We need a small rope pulley for the waist joint of a lifting suit, 600 a year.

It turns on a 6805 bearing, 25 x 37 x 7 mm. Use the middle of that bearing as datum, outward positive. A fixed bracket face lies at -5 mm, and the cheek of the moving link at +5 mm. The flange of the link's bush stands at +4 mm, but stays within 15 mm of the axis. Another pulley's lip passes 22.9 mm from the axis. Where the rope runs on, a fixed keeper pin crosses the groove, 23.25 mm from the axis at its nearest.

The rope is a coated fibre strop: two 3 mm legs, side by side. Their centre line has to run 21.5 mm from the axis, because that radius sets the joint's torque. It goes slack when the wearer walks and must find its way back into place.

Together the legs pull up to 2,500 N and turn by up to 48°, so the bearing sees 2 × 2,500 × sin 24° = 2,030 N. The pulley rocks back and forth some 100,000 times a year, in dust and rain.

Between the rope's radius and the bearing there is little metal to place. The groove's root is 40 mm across, the bearing 37 mm, and the wall between them is 1.5 mm. The bearing's outer ring backs that wall over its whole width.

The section is round, so it is turned from 6061-T6 tube. Rim, groove and bearing seat come from one chucking and run true. The groove is bare aluminium, so it is checked for wear with the rope.

Both legs lie side by side in a groove 6.4 mm wide. Its corners have a 1.6 mm radius, close to the rope's own 1.5 mm. It flares to 6.9 mm at the lips, which guides a slack leg back in. The groove is only 2.25 mm deep, so it needs the keeper pin: that leaves 3.25 mm over the root, and a 3 mm leg can't climb out there.

The pulley is 8.3 mm wide, from -4.5 to 3.8 mm, so a leg can't drop beside it. At 44.5 mm over the lips it misses the neighbouring pulley by 0.7 mm. The bearing is pressed in from outside, against a 1 mm lip with a 35 mm hole.

The model, in build123d:

```python
"""Waist pulley."""

from math import cos, radians, sin
from build123d import *

lead_in = 0.4
press = 0.02  # holes for dowels and bearing rings are so much under size
rope_d = 3  # each leg
sheave_lip = 0.4  # a pulley fills its slot, and its groove flares out to lips of this width, so that a slack rope slides back in
sheave_bevel = 0.3  # outside each lip
sheave_arc = 75  # the groove is round so far to each side of its flat root
waist_bearing = (25, 37, 7)  # 6805
waist_pitch_d = 43
waist_pulley_d = 44.5
waist_pulley_faces = (-4.5, 3.8)  # the link's cheek passes over the outer one
waist_lip = 35  # the hole in the lip that the bearing seats on
rope_groove = 6.4  # for both legs
groove_radius = 1.6


def polar(r, angle):
    return Vector(r * cos(radians(angle)), r * sin(radians(angle)))


def closed(marks):
    edges = []
    for here, there in zip(marks, marks[1:] + marks[:1]):
        edges += [Edge.make_three_point_arc(*here)] if len(here) == 3 else []
        edges += [Edge.make_line(here[-1], there[0])] if (here[-1] - there[0]).length > 1e-6 else []
    face = Face(Wire(edges))
    return face if face.normal_at().Z > 0 else -face


def sheave_side(d, width, pitch_d, groove=rope_groove):
    """Half the outside of a rope pulley: start, middle and end of the groove's round, then lip, edge and face."""
    r, edge = d / 2, width / 2 - sheave_bevel
    centre = Vector((pitch_d - rope_d) / 2 + groove_radius, groove / 2 - groove_radius)
    return [*(tuple(centre + polar(groove_radius, 180 - sheave_arc * share))[:2] for share in (0, 0.5, 1)), (r, edge - sheave_lip), (r, edge), (r - sheave_bevel, width / 2)]


def sheave_section(side, *hub, middle=0):
    """A rope pulley's section; the corners of its hub run from the upper face to the lower."""
    upper, lower = ([Vector(r, middle + s * z) for r, z in side[::s]] for s in (1, -1))
    return closed([*((p,) for p in lower[:3]), lower[3:], upper[:3], *((p,) for p in upper[3:]), *((Vector(p),) for p in hub)])


waist_side = sheave_side(waist_pulley_d, waist_pulley_faces[1] - waist_pulley_faces[0], waist_pitch_d)
waist_rope_z = sum(waist_pulley_faces) / 2

(back, face), half, seat = waist_pulley_faces, waist_bearing[2] / 2, (waist_bearing[1] - press) / 2
with BuildPart() as pulley:
    with BuildSketch(Plane.XZ):
        add(sheave_section(waist_side, (seat + lead_in, face), (seat, face - lead_in), (seat, -half), (waist_lip / 2, -half), (waist_lip / 2, back), middle=waist_rope_z))
    revolve(axis=Axis.Z)

result = pulley.part
```
